Needed: 120 a year, three to a robot arm. One part must serve two kinds of place in its oil-filled gear cases.

- On two idler pins it holds a bearing's inner ring, 30 mm bore and 41 mm outside. The pin ends 0.2 mm below the ring's face and has an M10 thread. The gear turns round it with a 55 mm bore. The nearest cover is 16 mm from the ring's face, and the screw's head is 10 mm high.
- On one motor shaft it holds a pinion with a 28 mm bore, whose keyway reaches 17.1 mm from the axis. The shaft ends 1 mm below the pinion's face and has an M10 thread. The cover is 12 mm away, and the screw's head is 6.4 mm high.
- The gears are spur gears, so there is no steady thrust.

One flat disc does both jobs, laser-cut from 4 mm S355 and oiled.

Its diameter has two bounds. It must stay inside the 41 mm inner ring, so that it never rubs on the turning outer ring or the gear, and it must reach past the keyway at 17.1 mm radius. At 38 mm it stays 1.5 mm inside the ring's edge and covers the keyway by 1.9 mm.

The covers limit the thickness. With 4 mm, the screw heads stand 16 - 4 - 10 = 2 mm clear at the idlers and 12 - 4 - 6.4 = 1.6 mm at the pinion. Pin and shaft both end below the faces, so the disc clamps the ring or the pinion and not the shaft's end. The hole is 11 mm for the M10 screw. The gears bring no thrust, so the disc's load is the pull of its own screw. From the edge of the 16 mm head to the ring's chamfered bore, at 16 mm radius, the lever is 8 mm, and the disc is 13.5 mm wide from hole to rim. It dishes for good at about 2π x (355 x 4² / 4) x 13.5 / 8 = 15 kN. An M10 screw of class 10.9 pulls about 45 kN when it is tightened in full, so these are tightened to 20 Nm only, for about 20 / (0.2 x 0.010) = 10 kN, and set with thread locker. At that pull the disc needs no hardening.

CAD program (OpenSCAD, mm):

```openscad
// Gear retainer.

$fn = 96;

eps = 0.01;

clear_10 = 11;
retainer_t = 4;
d = 38;
t = retainer_t;

difference() {
    cylinder(d = d, h = t);
    translate([0, 0, -eps])
        cylinder(d = clear_10, h = t + 2 * eps);
}
```
